We need the rear face of a rover's hood, leaning in 30°, as a bed for 32 solar modules, 55 mm square and 11 g each. Heights s run up the slope from the base plate's top, u across from the middle, seen from outside.

- The hood is 470 mm wide at the base and 320 mm at the deck, s 249.6. Shelves at base level are 606 mm wide.
- Below the base it may hang 80 mm down the slope; wheels rise there.
- M2.5 threads: 10 mm inside each sloping edge at s 11.5, 62, 107, 152 and 197; and at s 242.6, every 38 mm from u −114 to 152.
- Camera pod: M2.5 at u ±19.5, s 182 and 223; its lead and plug need 14 mm at s 200.
- Antenna: 6.5 mm hole at u −150, s 239.6.
- Solar leads: 5 mm holes at u ±172, s 73.5.

It must stay flat when handled, or the modules crack. Outdoors, dusty. Two a year.

Thirty-two modules don't fit on the hood's own outline. Rows of 7, 7, 6 and 6 make 26, and the pod takes some of those. So the panel goes on below the base as a skirt, 73 mm deep, 606 mm wide at the shelves and 560 mm at its lower edge. That holds a row of nine, closes the shelves' ends and stays within the 80 mm allowed over the wheels.

The sheet is 7075-T6, 1.5 mm thick. Its high yield strength lets it spring back flat after a knock where a soft sheet would keep a dent. It weighs about 0.6 kg. Outline and holes are cut by laser in one go, and the sheet is painted; there are no bends.

Screw holes are 2.9 mm, which gives the M2.5 screws 0.2 mm of play all round to suit the frame behind. The skirt's corners have a 5 mm radius, since people brush past them.

CAD program (FreeCAD, mm):

```python
"""Rear panel."""

from math import atan, cos

import FreeCAD as App
import Part
from FreeCAD import Vector

SHELF_Z = 284
SHELF_HALF = 303
BASE_HALF_W = 235
BASE_HALF_L = 279
DECK_Z = 500
DECK_HALF_W = 160
DECK_REAR = 154
RISE = DECK_Z - SHELF_Z
LEAN = atan((BASE_HALF_L - DECK_REAR) / RISE)
SLANT = RISE / cos(LEAN)
PANEL_T, SKIRT_H, SKIRT_HALF, SKIRT_R = 1.5, 73, 280, 5
CELL = 55
CELL_LEAD_HOLE = 5
CELL_PAD_AT = 7
END_ROWS, END_ROWS_FROM = (9, 7, 7, 6), -64
EDGE_SCREWS = (11.5, 62, 107, 152, 197)
EDGE_INSET, TOP_INSET, END_TOP_PITCH = 10.5, 7, 38
ANTENNA_AT = -150
ANTENNA_DOWN = 10
ANTENNA_HOLE = 6.5
POD_LUGS = (-21, 21), (182, 223)
LUG_INSET = 1.5
POD_LEAD_AT = 200
POD_LEAD_HOLE = 14
CLEARANCE = {2.5: 2.9, 3: 3.4, 4: 4.5, 5: 5.5, 6: 6.6}


def plate_of(corners):
    """A plate through corners, its outer face at z = 0; a third number rounds that corner."""
    points = [Vector(c[0], c[1], -PANEL_T) for c in corners]
    solid = Part.Face(Part.makePolygon(points + points[:1])).extrude(Vector(0, 0, PANEL_T))
    for corner in corners:
        if len(corner) == 3:
            middle = Vector(corner[0], corner[1], -PANEL_T / 2)
            edges = [e for e in solid.Edges if e.CenterOfMass.distanceToPoint(middle) < 0.01]
            solid = solid.makeFillet(corner[2], edges)
    return solid


def end_edge(s):
    return BASE_HALF_W + (DECK_HALF_W - BASE_HALF_W) * s / SLANT


def string_ends():
    """The two pads under which a panel's leads pass in, potted in their holes with silicone"""
    row = 2  # the string starts and ends at the outer cells of this row
    u = CELL * (END_ROWS[row] - 1) / 2 + CELL_PAD_AT
    s = END_ROWS_FROM + CELL * (row + 0.5)
    return [(-u, s), (u, s)]


def panel_screws():
    top = SLANT - TOP_INSET
    return ([(hand * (end_edge(s) - EDGE_INSET + 0.5), s) for hand in (1, -1) for s in EDGE_SCREWS]
            + [(END_TOP_PITCH * k, top) for k in range(-3, 5)])


def pod_lugs():
    (left, right), heights = POD_LUGS
    return [(u, s) for u in (left + LUG_INSET, right - LUG_INSET) for s in heights]


def panel_holes():
    """Diameters, and where each is drilled."""
    return {CLEARANCE[2.5]: panel_screws() + pod_lugs(),
            CELL_LEAD_HOLE: string_ends(), POD_LEAD_HOLE: [(0, POD_LEAD_AT)],  # lead holes
            ANTENNA_HOLE: [(ANTENNA_AT, SLANT - ANTENNA_DOWN)]}


def panel_outline():
    half = [(SKIRT_HALF, -SKIRT_H, SKIRT_R), (SHELF_HALF, 0, SKIRT_R), (BASE_HALF_W, 0, 2), (DECK_HALF_W, SLANT)]
    return half + [(-p[0], *p[1:]) for p in half[::-1]]


plate = plate_of(panel_outline())
holes = [Part.makeCylinder(d / 2, PANEL_T + 2, Vector(x, y, -PANEL_T - 1))
         for d, places in panel_holes().items() for x, y in places]

result = plate.cut(Part.makeCompound(holes))
Part.show(result)
```
